- Holds one end of a flexible cover strip in the end cap of a linear axis, and closes the gap above it to IP40.
- Datum: floor of the cap's window, middle of its mouth; x into the cap, z up.
- Window: 14.6 wide, 3.2 high, corners R1.3, 8 deep.
- Strip: polyurethane, 11.4 wide at the top and 12 over the snap ridges on its flanks, lying on the floor to x = 7.5. Two beads along its edges, 1.8 wide and 1.6 high, with a trough 0.6 deep between them.
- Profile: its end face lies against the cap and covers the window's mouth up to z = 1.6, except at the strip's seat, which is 12 wide at the top.
- An M3 set screw comes through the roof at x = 4, 5.7 mm off the middle: to the left in one cap, to the right in the other.
- Load: a few newtons of pull as the carriage passes, not yet measured.
- Fitted by hand from the mouth, after the strip.
- 3,000 a year, two on each axis.

The set screw sits over one edge of the strip, so pressing with it would pinch one bead and leave the other loose. Instead the clamp is a wedge that fills the height between strip and roof. Its sole lies 1.35 mm above the floor and squeezes both 1.6 mm beads by 0.25 mm. The screw only locks it, in a groove 3.2 mm wide and 0.5 mm deep. The groove runs right across, so one part serves both caps.

The last 1.5 mm of the sole rises by 0.4 mm. The nose therefore starts 0.15 mm clear of the beads and can be pushed in by hand.

Wings 14.3 mm wide fill the window to 0.15 mm a side; below them the body narrows to the strip's 11.4 mm. Beside the strip, the profile's end covers the window up to 1.6 mm and the wings start at 1.9 mm. The slit between is 0.3 mm high, too low for the 1 mm wire of IP40. Glass-filled PA6 keeps the thin section stiff. The mould parts under the wings and needs no slide.

CAD program (CadQuery, mm):

```python
"""Strip clamp. A wedge between the window's roof and the strip, which squeezes both beads alike. The set screw's tip locks it by the groove.

Origin: on the window's floor, in the middle of its mouth; x points into the cap."""

import cadquery as cq

MOUTH = 0.3  # height of the bevel on the nose's upper edge, which is twice as long
WINDOW_W = 14.6
WINDOW_H = 3.2
WINDOW_R = 1.3
CLAMP_SCREW_X = 4
STRIP_W = 11.4
STRIP_T = 1.6
CLAMP_L, CLAMP_PLAY, CLAMP_SQUEEZE, CLAMP_BEVEL_L, CLAMP_BEVEL = 7.5, 0.15, 0.25, 1.5, 0.4
CLAMP_GROOVE_W, CLAMP_GROOVE, CLAMP_WING_Z = 3.2, 0.5, WINDOW_H - WINDOW_R

sole = STRIP_T - CLAMP_SQUEEZE
half_width = WINDOW_W / 2 - CLAMP_PLAY

side = (
    cq.Workplane("XZ")
    .polyline([
        (0, sole),
        (CLAMP_L - CLAMP_BEVEL_L, sole),
        (CLAMP_L, sole + CLAMP_BEVEL),
        (CLAMP_L, WINDOW_H - MOUTH),
        (CLAMP_L - 2 * MOUTH, WINDOW_H),
        (0, WINDOW_H),
    ])
    .close()
    .extrude(WINDOW_W, both=True)
)
groove = (
    cq.Workplane("XZ")
    .center(CLAMP_SCREW_X, WINDOW_H)
    .rect(CLAMP_GROOVE_W, 2 * CLAMP_GROOVE)
    .extrude(WINDOW_W, both=True)
)

clamp = (
    cq.Workplane("YZ")
    .moveTo(0, WINDOW_H)
    .hLineTo(half_width - WINDOW_R)
    .tangentArcPoint((half_width, CLAMP_WING_Z), relative=False)
    .hLineTo(STRIP_W / 2)
    .vLineTo(sole)
    .hLineTo(0)
    .mirrorY()
    .extrude(CLAMP_L)
    .intersect(side)
    .cut(groove)
)

result = clamp
```
